We need a battery shelf for the tail of a toy car, 2,000 a year. It slides in from behind as the last structural piece, by hand and without glue. x is measured from the front axle, y from the middle; the underside is level throughout.

The roll hoop's rear face is at x = 175, 3 mm thick, with slots at y = ±33 to ±44. The side walls' inner faces are at y = ±49 and outer faces at ±52; each has a 3 mm high slot, open to the rear, from x = 231 to 255. A tail wall supports the underside from x = 251. Two ribs stand on the shelf, 3 mm thick, centred on y = ±30, with tabs at x = 178 to 186.

The loaded battery holder weighs 166 g, and a hand on the roof adds 50 N through the ribs. Two leads, 1.3 mm thick, come down behind the hoop at about y = −21.5 and are already in place. The rear edge shows as a ledge and may reach x = 260.

Sliding in from behind decides the outline. I laser-cut it from 3 mm plywood. The front part is 97.5 mm wide, 0.25 mm clear of each side wall. Behind x = 233.5 it widens to 104 mm, and these ears run in the side walls' slots. Two 11 mm tabs enter the hoop at the end of the stroke, so the front cannot drop.

The rear edge stops at x = 257.3, just past the side walls, and forms the ledge.

Between hoop and tail wall the span is 76 mm. With 50 N at its middle, the moment is 50 × 76/4 = 950 N mm. Over the 97.5 mm width that makes 6.5 N/mm², so no stiffening is needed.

Two tight slots hold the ribs. A notch 8 mm wide and 8 mm deep, open at the front, slides over the leads that already hang there, so nobody has to thread them.

CAD program (build123d, mm):

```python
"""Shelf. Carries the battery holder; its rear edge is the ledge across the tail."""

from math import radians, sin, tan
from build123d import *

class Via(tuple):
    def __new__(cls, u, v):
        return super().__new__(cls, (u, v))


PLY = 3                     # sanded sheets, sorted to 0.1 either way; each batch is measured, and its slots are set on a test comb
GRIP = 0.1                  # a slot is so much smaller than its tab
SLIDE = 0.25                # beside what a hand slides in
LEAD = 0.5                  # lead-in on tabs
SIDES = (-1, 1)             # left, right
BOX_HALF = 52
HOOP_X = 172
SHELF_END_X = 257.3
SHELF_EAR_X = 233.5
SHELF_TAB = (33, 44)
CELL_PITCH = 15
HOLDER_X = 189
LEAD_NOTCH = ((-25.5, -17.5), 8)                                                    # across, deep
ROOF_RIB_TAB = (178, HOLDER_X - 3)
ROOF_RIB_Y = (-2 * CELL_PITCH, 2 * CELL_PITCH)                                      # over the webs between the cells
COVER_X = HOOP_X + PLY


def moved(points, change):
    return [Via(*change(*p)) if isinstance(p, Via) else (*change(*p[:2]), *p[2:]) for p in points]


def both(half, axis=0):
    """A half outline and its mirror image, in which coordinate 0 or 1 changes sign."""
    other = moved([p for p in reversed(half) if p[axis] != 0], lambda u, v: (u, -v) if axis else (-u, v))
    return [*half, *other]


def contour(points):
    """The closed line through an outline's corners."""
    run = []
    for before, here, after in zip([points[-1], *points], points, [*points[1:], points[0]]):
        if len(here) == 2:
            run.append(here if isinstance(here, Via) else Vector(here))
            continue
        corner, radius = Vector(here[:2]), here[2]
        a, b = ((Vector(*p[:2]) - corner).normalized() for p in (before, after))
        half = radians(a.get_angle(b)) / 2
        middle = corner + (a + b).normalized() * (radius / sin(half) - radius)
        run += [corner + a * radius / tan(half), Via(middle.X, middle.Y), corner + b * radius / tan(half)]
    edges = []
    for before, here, after in zip([run[-1], *run], run, [*run[1:], run[0]]):
        if isinstance(here, Via):
            edges.append(Edge.make_three_point_arc(before, tuple(here), after))
        elif not isinstance(after, Via) and (after - here).length > 1e-6:
            edges.append(Edge.make_line(here, after))
    return Wire(edges)


def outline(points):
    add(Face(contour(points)))


def opening(points):
    add(Face(contour(points)), mode=Mode.SUBTRACT)


def box(us, vs, less=0):
    (u0, u1), (v0, v1), d = sorted(us), sorted(vs), less / 2
    return [(u0 + d, v0 + d), (u1 - d, v0 + d), (u1 - d, v1 - d), (u0 + d, v1 - d)]


def ply(start, way=1):
    """The span that a plate takes up."""
    return start, start + way * PLY


def on(side, span):
    return side * span[0], side * span[1]


def slot(us, vs):
    opening(box(us, vs, GRIP))


def from_edge(level, toward):
    """Turns (along the edge, into the piece) into the sketch's coordinates, for a tab that points that way."""
    return {"down": lambda u, v: (u, level + v), "up": lambda u, v: (u, level - v),
            "left": lambda u, v: (level + v, u), "right": lambda u, v: (level - v, u)}[toward]


def tab(span, level, toward="down", length=PLY):
    a, b = sorted(span)
    outline(moved([(a, 0), (a, LEAD - length), (a + LEAD, -length), (b - LEAD, -length), (b, LEAD - length), (b, 0)], from_edge(level, toward)))


TAIL_HALF = BOX_HALF - PLY - SLIDE


def battery_openings():
    """Slots for the roof ribs, and a notch that slides over the battery's leads."""
    for y in ROOF_RIB_Y:
        slot(ROOF_RIB_TAB, ply(y - PLY / 2))
    (left, right), end = LEAD_NOTCH[0], COVER_X + LEAD_NOTCH[1]
    opening([(COVER_X - 1, left), (end, left, 3), (end, right, 3), (COVER_X - 1, right)])


with BuildPart() as part:
    with BuildSketch():
        outline(both([(COVER_X, TAIL_HALF), (SHELF_EAR_X, TAIL_HALF), (SHELF_EAR_X, BOX_HALF), (SHELF_END_X, BOX_HALF)], 1))
        for s in SIDES:
            tab(on(s, SHELF_TAB), COVER_X, "left")
        battery_openings()
    extrude(amount=PLY)

result = part.part
```
